Two support legs carry a pallet stacker's load rollers beneath its forks, which makes 120 a year. Taking the bulkhead's rear face and the floor as datum, each leg starts at 0 in a 91 mm wide slot of the base plate and is held as far as the rear wall's outer face at 232 mm; the bogie's pin lies at 992 mm, its rollers reach back to 902 mm, and its side plates are welded to the leg's flanks. The carriage comes to rest on the leg's top, 75 mm above the floor, nothing may hang lower than 20 mm, and the pin pushes up with as much as 10.35 kN.

The leg is a cantilever of 760 mm from the rear wall to the pin: 10.35 kN gives 7.9 kN m. Only 55 mm of height is allowed, so the section has to be dense. A 90 x 50 x 5 tube would reach about 385 MPa, more than S355 yields at. Solid 90 x 50 flat bar carries 210 MPa.

It fills the slot with 0.5 mm a side, which suits fillet welds, and lies 25 to 75 mm above the floor. At that worst load the pin end bends up by about 8 mm. I accept this: the 5 mm of height still free would only bring it down to about 6 mm, and they're wanted as ground clearance when the rollers wear.

The bar is sawn to 892 mm, 10 mm short of the rollers. It needs no holes or machined faces: the bogie's plates bring their own, and the bar's own top is good enough for the carriage to rest on. It must be ordered bright-drawn, though: hot-rolled flat bar of this size may be 1.5 mm over its width, and would then jam in the 91 mm slot.

The part in build123d (millimetres):

```python
"""Leg. x = 0 is the bulkhead's rear face; z = 0 is the bar's middle, 50 mm above the floor."""

from build123d import *

BULKHEAD_X, BULKHEAD_T = 350, 8
LEG_W = 90
LEG_H = 50
LEG_END = 1250


def block(x, y, z, mode=Mode.ADD):
    """A box between the limits x, y and z."""
    with Locations((min(x), min(y), min(z))):
        Box(abs(x[1] - x[0]), abs(y[1] - y[0]), abs(z[1] - z[0]), align=Align.MIN, mode=mode)


def about(size):
    return -size / 2, size / 2


with BuildPart() as part:
    block((0, LEG_END - BULKHEAD_X - BULKHEAD_T), about(LEG_W), about(LEG_H))

result = part.part
```
